The stator of a servo motor is a 144 mm stack of steel sheets with no casing. One of these parts closes each end and carries the aluminium end casting.

Datum: motor axis and the stack's end face.

- The stack is an octagon, 172 mm across flats, with R8 corners.
- Eight 10 mm steel bars run through its corners on an 86 mm radius and must be joined firmly to this part. They end 19.5 mm from the stack, with a 1.5 mm bevel for the weld. At each end every other bar is tapped M5 for the screws that hold the casting, and these threads must stay clear.
- The casting's face lies 20 mm from the stack. It has a recess 156.0 mm in diameter and 3.5 deep, and a 3.1 mm hole for a 3 mm clocking pin on an 82 mm radius, in line with the middle of a flat.
- The insulated winding passes through, 150.7 mm in diameter.
- The rotor runs with a 0.7 mm gap, so the casting must be true to the stator's bore.
- Peak torque 66 N m.
- Outdoor-grade sealing against hose water at the casting's face.
- 6,000 a year.

The bars are best welded, so the ring is mild steel S235, cut from plate to the stack's octagon and turned. Its 152 mm bore leaves 0.65 mm round the winding.

A spigot 3 mm high and 155.96 in diameter enters the casting's recess with 0.04 mm of play and stops 0.5 short of its floor, so the flat faces meet. Bare metal alone would let hose water through, so the casting is seated with liquid sealant. Welding pulls the ring about by more than that play. Spigot and face are therefore finished after welding, with the stator held in its bore, and the turning stock is left on this side.

The eight bar holes are 10.1 mm, with chamfers opening to 12 mm. The welds lie in them, below the face that the casting seats on. For the clocking pin there is a 2.98 mm press hole, 7 mm deep, on the 82 mm radius. It lies in the flat land between spigot and outside, where it breaks into neither.

The part in CadQuery (millimetres):

```python
"""Stack ring. Lies on the stack with z = 0. Its spigot centres a casting; spigot and face are turned from the bore of the welded stator."""

import math
import cadquery as cq

BODY_FLAT = 86  # from the axis
BODY_R = 8
RING_T = 20
BAR_R = 86  # eight bars, in the corners
LEAD_IN = 0.5
PIN_SEAT = 2.98
STACK_PIN_R = 82
STACK_PIN_IN = 6
SPIGOT_D = 156
SPIGOT_H = 3
SPIGOT_PLAY = 0.04
BAR_HOLE = 10.1
RING_BORE = 152
WELD_SINK = 12


def polar(radius, angle):
    return radius * math.cos(math.radians(angle)), radius * math.sin(math.radians(angle))


def angles(count, start=0):
    return [start + 360 * k / count for k in range(count)]


def circle_of(radius, count, start=0):
    return [polar(radius, angle) for angle in angles(count, start)]


def station(z):
    """The plane across the shaft at z."""
    return cq.Workplane("XY", origin=(0, 0, z))


def octagon(flat, height, radius=BODY_R):
    corners = circle_of(flat / math.cos(math.radians(22.5)), 8, 22.5)
    return station(0).polyline(corners).close().extrude(height).edges("|Z").fillet(radius)


SPIGOT_R = (SPIGOT_D - SPIGOT_PLAY) / 2

spigot = station(RING_T).circle(SPIGOT_R).extrude(SPIGOT_H).faces(">Z").edges().chamfer(LEAD_IN)

ring = (
    octagon(BODY_FLAT, RING_T)
    .union(spigot)
    .copyWorkplane(station(RING_T + SPIGOT_H))
    .pushPoints([(0, 0)])
    .hole(RING_BORE)
    .copyWorkplane(station(RING_T))
    .pushPoints(circle_of(BAR_R, 8, 22.5))  # the welds lie sunk in these chamfers
    .cskHole(BAR_HOLE, WELD_SINK, 90)
    .copyWorkplane(station(RING_T))
    .pushPoints([(STACK_PIN_R, 0)])
    .hole(PIN_SEAT, STACK_PIN_IN + 1)
)

result = ring
```
